- Hangs a drone's camera unit, about 0.3 kg, under the frame by four damping balls.
- Datum: the camera's vertical turning axis; y to the nose.
- Frame holes, 3.4 mm, at (±74, 14.5) and (±16, -39). M3 screws come from above and reach 4.5 mm below the frame's underside.
- The damping balls hang at 32 mm radius at 0, 90, 180 and 270°. Their necks snap into 6 mm holes in 1.5 mm sheet, and the heads stand 1.5 mm above it.
- A slip ring, 15.5 mm across, rises on the axis into the frame; its leads leave sideways, 10 mm below the frame's underside.
- Circuit boards 4.5 mm below the frame's underside: one behind y = -47, one from x = 45 outward between y = -44 and -4.
- Landings: 3 g, 9 N.
- 60 a year.

The frame's screw holes lie where the boards leave room, not round the camera's axis, so the plate is a 78 mm square with ears. One pair, 20 mm wide, reaches out to x = ±84; the other, 12 mm wide, ends at y = -45, 2 mm before the rear board.

Clinched M3 posts, 6 mm long overall, sit in 4.2 mm holes in the ears. They give the screws from above a thread and hold the plate 4.5 mm below the frame, room for the dampers' heads.

The dampers ask for 1.5 mm sheet. If the two long ears took the whole 9 N, each would bend with 4.5 N on 35 mm, about 21 MPa, which 6061-T6 stands easily. A 36 mm window lets the slip ring through, with 10 mm all round; its leads leave 4 mm below the plate. Laser-cut flat, tumbled, anodised.

The model, in CadQuery:

```python
"""Gimbal plate. Screwed on from above, so that it comes down together with the drone's bottom shell and uncovers the boards."""

import cadquery as cq

SHEET = 1.5
CLINCH_HOLE = 4.2
BALL_Y = -38
DAMPER_NECK = 6
GIMBAL_PLATE = 78
GIMBAL_WINDOW = 36
DAMPER_R = 32
FLOAT_ARM_W = 14
GIMBAL_EARS = ((74, -23.5, 20), (16, -77, 12))  # x and y of the screws from the drone's middle, 38 mm ahead of the camera's axis, and the ear's width
GIMBAL_POST_AT = [(side * x, y) for x, y, _ in GIMBAL_EARS for side in (-1, 1)]

plate = (
    cq.Workplane("XY")
    .box(GIMBAL_PLATE, GIMBAL_PLATE, SHEET, centered=(True, True, False))
    .edges("|Z")
    .fillet(FLOAT_ARM_W)
)
for x, y, width in GIMBAL_EARS:
    ear = cq.Workplane("XY").center(0, y - BALL_Y).slot2D(2 * x + width, width).extrude(SHEET)
    plate = plate.union(ear)

plate = (
    plate.faces(">Z")
    .workplane(origin=(0, 0, SHEET))
    .hole(GIMBAL_WINDOW)
    .pushPoints([(x, y - BALL_Y) for x, y in GIMBAL_POST_AT])
    .hole(CLINCH_HOLE)
    .polarArray(DAMPER_R, 0, 360, 4)
    .hole(DAMPER_NECK)
)

result = plate
```
